Five slides in a pipetting robot are moved by steel M3 screws with a 0.5 mm lead, and each needs a nut: four in the columns that spread the channels, one in a gripper finger. The nut sits in a plain 6 mm hole, through 15.88 mm of aluminium in a column and 10 mm in the finger, and must neither turn nor slip. When the columns close up, only 2.12 mm remains between the face with the nut and the next column. In the finger, the screw draws the nut against the outer face to grip; its motor gives 15 N·mm, so at most 2π x 15 / 0.5 = 188 N. The nuts run dry or lightly greased at 15 to 35 °C, and 750 are used a year.

The tightest place is between two closed columns, where 2.12 mm is left. The flange is therefore 1.9 mm thick, which keeps 0.2 mm of air.

Phosphor bronze runs on a steel screw with little grease. All faces are round about one axis, so the nut is turned from bar.

- **Shank:** 6.03 mm across and 6 mm long, a press fit of 0.03 mm in the 6 mm hole. It needs no screw or key, for which there is no room. A 0.3 mm chamfer leads it in.
- **Flange:** 8 mm across. It sets the depth of pressing, and in the finger it takes the gripping pull on the outer face.
- **Thread:** M3 through the full 7.9 mm, nearly 16 turns. Each turn bears on about 2.3 mm², so 188 N gives 188 / 36 = 5 N/mm².

CAD program (build123d, mm):

```python
"""Screw nut."""

from build123d import *

X, Y, Z = Vector(1, 0, 0), Vector(0, 1, 0), Vector(0, 0, 1)
CUT = Mode.SUBTRACT
PRESS = 0.03


def facing(at, way, across=None):
    return Plane(origin=at, z_dir=way, x_dir=across or (Y if abs(way.X) > 0.9 else X)).location


def rods(points, way, d, length, mode=Mode.ADD):
    with Locations([facing(p, way) for p in points]):
        Cylinder(d / 2, length, align=(Align.CENTER, Align.CENTER, Align.MIN), mode=mode)


def holes(points, way, d, depth):
    rods(points, way, d, depth, CUT)


def turned(*steps, bore=0):
    """Diameters along z, each as (d, from, to)."""
    for d, start, end in steps:
        rods([Z * start], Z, d, end - start)
    if bore:
        holes([Z * -1000], Z, bore, 2000)


with BuildPart() as p:
    turned((6 + PRESS, -6, 0), (8, 0, 1.9), bore=3)
    chamfer(p.edges().group_by(Axis.Z)[0].sort_by(SortBy.LENGTH)[-1], 0.3)

result = p.part
```
